In a plasma CVD chamber, a heated wafer plate and its backing disc are drawn by springs toward the hub of a support arm. This part is the spacer that carries the force between disc and hub.

- Datum: the disc's flat back face. The hub's flat seat is parallel to it, 4.0 mm away.
- An aluminium boss, 16.5 mm across, passes through the middle and must never be gripped, cold or hot.
- The hub is 20 mm square with 3 mm corner radii. Its seat has a central recess of 16.9 mm and an 8 mm wide gap on one side.
- Compression: 48 N from the springs plus 12 N from the plate's load.
- 400 °C, in TEOS, oxygen plasma and NF3 cleaning plasma.
- 300 a year.

The spacer must stay rigid at 400 °C beside a boss that grows faster than it does. Alumina suits the heat, the fluorine and pure compression.

The bore is 16.9 mm. At 400 °C the boss grows 0.15 mm and the bore 0.05, so 0.3 of the 0.4 mm play remains, which also covers the scatter of firing. The outside is 19.7 mm, just inside the hub's 20 mm width. With the hub's gap taken off, about 69 mm² still bears: 60 N / 69 mm² is under 1 MPa.

A plain ring is pressed and fired with stock on both ends, which are then ground parallel to 4.0 mm. It has no steps or side holes where a crack could start.

The part in build123d (millimetres):

```python
"""Collar."""

from build123d import *

BOSS_D = 16.5
BOSS_PLAY = 0.4
COLLAR_D, COLLAR_H = 19.7, 4
UP = (Align.CENTER, Align.CENTER, Align.MIN)


def make_ring(outside, bore, length):
    with BuildPart() as ring:
        Cylinder(outside / 2, length, align=UP)
        Hole(bore / 2)
    return ring.part


stock = 0

result = Pos(Z=-stock) * make_ring(COLLAR_D, BOSS_D + BOSS_PLAY, COLLAR_H + 2 * stock)
```
